Four of these hold the end caps on an air cylinder, so we need 40,000 a year. Each sits where the customer also wants an M6 mounting thread, open to the outer face and on the same axis. The screw has to provide it. It must also let an M5 bolt pass right through, and that bolt's 8.5 mm head enter the socket.

Take the head's seat in the cap as datum. Above it is a counterbore 12.5 mm wide and 8.2 mm deep, and nothing may stand out of it. Below it is a 9.2 mm hole through 6.8 mm of aluminium, then an M9x1 thread, 17 mm deep, in the aluminium barrel.

The clamp force is 5 kN, from 9 N m. End-of-stroke blows try to pull each screw with up to 2.15 kN, over and over. Fitters use an 8 mm hexagon key, from the outside. The site is indoors, sometimes damp.

An M6 thread inside an M9x1 screw leaves a thin tube: 51 - 28 = 23 mm² of steel. At 5 kN that is about 220 MPa, so I want class 8.8, which yields at 640 MPa. Boron steel 23MnB4 heads cold and hardens to that class; zinc plating deals with the damp.

At 40,000 a year, heading forms the socket along with the head. The outer thread is rolled while the blank is still solid, because a tube could collapse under the rolls. Drilling and tapping follow, with a 5.1 mm core so that the M5 bolt passes the M6 thread. The thread stops 3 mm short of the head, so no undercut is needed.

The head is 11.8 mm across and 8 mm high, ending 0.2 mm under the face. The 21 mm shank puts 14.2 mm into the barrel. The socket is 5 mm deep and twelve-pointed, so a key enters every 30 degrees, and 24 mm remains below it for the M6 thread.

CAD program (build123d, mm):

```python
"""Cap screw. The head stands on z = 0."""

from build123d import *

MOUNT_D = 6
MOUNT_MOUTH = 6.4
HEAD_D, HEAD_H, HEAD_EDGE = 11.8, 8, 0.5
SOCKET_AF, SOCKET_DEPTH = 8.1, 5  # for an 8 mm hexagon key, ISO 2936
SOCKET_MOUTH, SOCKET_LEAD = 9.8, 0.8
TOOTH_R = 3.5  # the rounded teeth clear the 8.5 head of an ISO 4762 M5
SCREW_D = 9
SCREW_L = 21
SCREW_TIP = 0.6
UP = (Align.CENTER, Align.CENTER, Align.MIN)
DOWN = (Align.CENTER, Align.CENTER, Align.MAX)


def rim(part, d, z):
    """The circular edge of that diameter at that height."""
    return [e for e in part.edges().filter_by(GeomType.CIRCLE) if abs(2 * e.radius - d) < 0.01 and abs(e.arc_center.Z - z) < 0.01]


def socket():
    """Twelve-point drive: two hexagons, with rounded teeth between their corners."""
    with BuildSketch() as drive:
        for angle in (0, 30):
            RegularPolygon(SOCKET_AF / 2, 6, major_radius=False, rotation=angle)
        fillet(drive.vertices().sort_by_distance((0, 0, 0))[:12], TOOTH_R)
    return drive.sketch


with BuildPart() as screw:
    Cylinder(HEAD_D / 2, HEAD_H, align=UP)
    Cylinder(SCREW_D / 2, SCREW_L, align=DOWN)
    fillet(rim(screw, HEAD_D, HEAD_H), HEAD_EDGE)
    chamfer(rim(screw, SCREW_D, -SCREW_L), SCREW_TIP)
    with Locations((0, 0, HEAD_H)):
        Hole(MOUNT_D / 2)
        Cone(SOCKET_AF / 2, SOCKET_MOUTH / 2, SOCKET_LEAD, align=DOWN, mode=Mode.SUBTRACT)
    with BuildSketch(Plane.XY.offset(HEAD_H)):
        add(socket())
    extrude(amount=-SOCKET_DEPTH, mode=Mode.SUBTRACT)
    chamfer(rim(screw, MOUNT_D, HEAD_H - SOCKET_DEPTH), (MOUNT_MOUTH - MOUNT_D) / 2)

result = screw.part
```
